This shaft holds a drone motor's rotor in its bearings. Magnets and propeller are both fixed to the rotor's bell, so the shaft transmits no drive torque. Datum: lower face of the lower bearing; z up (mm).

- Two 6001 bearings, bore 12, at z 0 to 8 and 22 to 30, with a loose spacer between their inner rings.
- Bell: bore 12.000 to 12.011 from z 30 to 46, to be held without play.
- Propeller hub: stands on the bell at z 46 and is centred by this part in a 16.1 bore.
- From below, an M6 x 12 screw with a 1.6 thick washer must clamp both inner rings and the spacer against the bell.
- 132 N of lift pulls the bell upward; up to 3,900 rpm.
- Damp air and spray.
- 60,000 a year.

Lift pulls the bell up, so the shaft needs a head above it and a screw below the bearings. The whole stack is then clamped between the two.

I turn it from stainless 303 bar, which cuts freely and does not rust under the bearings. All diameters are cut in one chucking, so they run true to each other.

The journal is 11.99 mm, a sliding fit through both bearings. The bell's seat is 12.02 mm and begins 0.5 mm above the upper bearing, so the bearings pass over the thinner part and only the bell is pressed. The seat must be held between 12.018 and 12.029 mm: in the widest bore it is then still 0.007 mm tight. The head is 16 mm across and 2 mm high: it takes the lift from the bell and centres the propeller with 0.1 mm of play.

The foot stops 0.5 mm inside the lower bearing. Without that gap the washer would land on the shaft and leave the rings loose. The M6 thread is 13 mm deep, and the screw uses 9.9 mm of it.

The model, in build123d:

```python
"""Motor shaft. Its head takes the thrust from the bell and centres the propeller. The lower face of the lower bearing, the brief's z 0, is at z 33 here."""

import math
from collections import namedtuple
from build123d import *

Drilled = namedtuple("Drilled", "at along d depth kind", defaults=["plain"])  # kind: plain, ream, tap, blind tap
UP = (0, 0, 1)
PITCH = {3: 0.5, 4: 0.7, 5: 0.8, 6: 1.0}
BELL_TOP = 79
BELL_NOSE = 63
BEARING, BEARING_Z = (12, 28, 8), (33, 55)  # 6001
SHAFT_HEAD = (16, 2)


def outline(corners, z=0.0, inset=0.0):
    """A face from anticlockwise corners (x, y, radius), drawn in by inset: one figure, or one for the side after each corner."""
    count = len(corners)
    insets = inset if isinstance(inset, list) else [inset] * count
    ways = [(Vector(b[:2]) - Vector(a[:2])).normalized() for a, b in zip(corners, corners[1:] + corners[:1])]
    turns = []
    for k, (x, y, radius) in enumerate(corners):
        a, b = ways[k - 1], ways[k]
        sine = a.cross(b).Z
        tip = Vector(x, y, z) + (b * insets[k - 1] - a * insets[k]) / sine
        half = abs(math.atan2(sine, a.dot(b))) / 2
        radius = radius and max(radius - math.copysign(1, sine) * min(insets[k - 1], insets[k]), 0.4)
        reach = radius * math.tan(half)
        turns.append((tip - a * reach, tip + (b - a).normalized() * (radius / math.cos(half) - radius), tip + b * reach) if radius else (tip,))
    edges = []
    for turn, following in zip(turns, turns[1:] + turns[:1]):
        if len(turn) == 3:
            edges.append(Edge.make_three_point_arc(*turn))
        edges.append(Edge.make_line(turn[-1], following[0]))
    return Face(Wire(edges))


def profile(points):
    """A half section to revolve about z, from (radius, z) or (radius, z, corner radius)."""
    return Plane.XZ * outline([(*p, 0)[:3] for p in points])


def rod(a, b, d):
    a, b = Vector(a), Vector(b)
    return Solid.make_cylinder(d / 2, (b - a).length, Plane(a, z_dir=b - a))


def bores(holes):
    """What drills and taps take away."""
    cuts = []
    for hole in holes:
        at, way = Vector(hole.at), Vector(hole.along)
        cuts.append(rod(at, at + way * hole.depth, hole.d))
        if hole.kind == "blind tap":
            cuts.append(rod(at + way * hole.depth, at + way * (hole.depth + 2 * PITCH[hole.d]), hole.d - PITCH[hole.d]))
    return cuts


SHAFT_JOURNAL, SHAFT_SEAT, SHAFT_TAP = BEARING[0] - 0.01, BEARING[0] + 0.02, 13  # at 0.02 of interference the seat holds 25 Nm, with 100 MPa round the bell's hub
SHAFT_FOOT = BEARING_Z[0] + 0.5  # 0.5 above the lower bearing's lower face, so that the screw clamps both inner rings
SHAFT_OUTLINE = [(SHAFT_JOURNAL / 2 - 0.5, SHAFT_FOOT), (SHAFT_JOURNAL / 2, SHAFT_FOOT + 0.5), (SHAFT_JOURNAL / 2, BELL_NOSE), (SHAFT_SEAT / 2, BELL_NOSE + 0.5),
                 (SHAFT_SEAT / 2, BELL_TOP), (SHAFT_HEAD[0] / 2, BELL_TOP), (SHAFT_HEAD[0] / 2, BELL_TOP + SHAFT_HEAD[1])]

with BuildPart() as shaft:
    revolve(profile([(0, SHAFT_FOOT), *SHAFT_OUTLINE, (0, BELL_TOP + SHAFT_HEAD[1])]), Axis.Z)
    add(bores([Drilled((0, 0, SHAFT_FOOT), UP, 6, SHAFT_TAP, "blind tap")]), mode=Mode.SUBTRACT)

result = shaft.part
```
